This part closes the service opening in the rear of a robot's base and carries the customer's connections, 300 a year, in a dry hall; positions are (sideways from the middle, height above the floor) in mm, seen from behind. The opening is 82 wide from height 70 to 262, in a flat face 122 wide and free from 35 to 282, with M4 threads at ±48, heights 68, 170 and 274. It takes M14 air unions at (−25, 193), (−25, 219) and (−25, 245), upright D-sub sockets at (26, 237) and (26, 195) with bodies 10.7 × 27.5 and 10.7 × 19.3 and M3 posts 33.3 and 25 apart, a socket plate held by M4 screws at ±35.5, heights 100 and 164, whose plugs and nuts, 30 across, reach inward at (−12, 149) and (12, 118), and on its back a steel earthing tray, 76 wide, at height 76.

A flat piece with this many openings suits laser cutting, and 300 a year would not pay for a punching tool. I choose 2 mm DC01 because the steel tray can be welded straight to it.

The outline is 108 × 219 mm, from height 62 to 281. It laps the opening by 13 mm at each side, which leaves room for the six 4.5 mm screw holes, and stops 1 mm under the upper limit.

The D-sub cut-outs are 12 × 28.8 and 12 × 20.6 mm, the bodies plus 1.3 mm of play, with 3.2 mm holes for their posts. The unions get 14.4 mm holes. One window of 56 × 65 mm passes both inward plugs with their nuts, so the socket plate comes off alone.

That plate needs threads, and 2 mm of sheet holds fewer than three turns of M4. Four 5.4 mm holes take self-clinching nuts instead.

The model, in CadQuery:

```python
"""Connector panel."""

import cadquery as cq

CLEAR = {3: 3.4, 4: 4.5, 5: 5.5, 6: 6.6, 8: 9, 10: 11, 12: 14}  # ISO 273 clearance holes


def both(*points):
    """Each point and its mirror image across the robot's middle plane."""
    return [(side * y, z) for y, z in points for side in (1, -1)]


PANEL_Z, PANEL_W, PANEL_T = (62, 281), 108, 2
CABLE_WINDOW = (101, 166, 56)
PANEL_SCREWS = both(*[(48, z) for z in (68, 170, 274)])
CABLE_PLATE_SCREWS = both(*[(35.5, z) for z in (100, 164)])
BASE_AIR = [(-25, z) for z in (245, 219, 193)]
BASE_DSUBS = {15: (26, 237), 9: (26, 195)}
CLINCH_HOLE = 5.4  # for a self-clinching nut M4
UNION_THREAD = 14
DSUB = {15: (39.2, 33.3, 27.5), 9: (30.8, 25, 19.3)}  # IEC 60807-3: flange length, screw distance, length of the rear shell
DSUB_W = 10.7
DSUB_PLAY = 1.3


def rounded_plate(width, height, radius, at):
    """A plate as thick as the panel, with rounded corners, centred on a point."""
    return (
        cq.Workplane("XY")
        .center(*at)
        .rect(width, height)
        .extrude(PANEL_T)
        .edges("|Z")
        .fillet(radius)
    )


def dsub_screws(pins, at):
    x, y = at
    return [(x, y + side * DSUB[pins][1] / 2) for side in (1, -1)]


def connector_panel_blank():
    """Seen from behind the robot: x across, y up from the floor."""
    blank = rounded_plate(PANEL_W, PANEL_Z[1] - PANEL_Z[0], 3, (0, sum(PANEL_Z) / 2))
    window = rounded_plate(
        CABLE_WINDOW[2], CABLE_WINDOW[1] - CABLE_WINDOW[0], 4, (0, (CABLE_WINDOW[0] + CABLE_WINDOW[1]) / 2)
    )
    blank = blank.cut(window)
    # Cut-outs for D-sub sockets that lie along y
    for pins, at in BASE_DSUBS.items():
        blank = blank.cut(rounded_plate(DSUB_W + DSUB_PLAY, DSUB[pins][2] + DSUB_PLAY, 1, at))
    return blank


JACK_POSTS = [p for pins, at in BASE_DSUBS.items() for p in dsub_screws(pins, at)]

result = (
    connector_panel_blank()
    .faces(">Z")
    .workplane(origin=(0, 0, 0))
    .pushPoints(PANEL_SCREWS)
    .hole(CLEAR[4])
    .pushPoints(BASE_AIR)
    .hole(UNION_THREAD + 0.4)
    # Clinch nuts
    .pushPoints(CABLE_PLATE_SCREWS)
    .hole(CLINCH_HOLE)
    # Jack posts
    .pushPoints(JACK_POSTS)
    .hole(3.2)
)
```
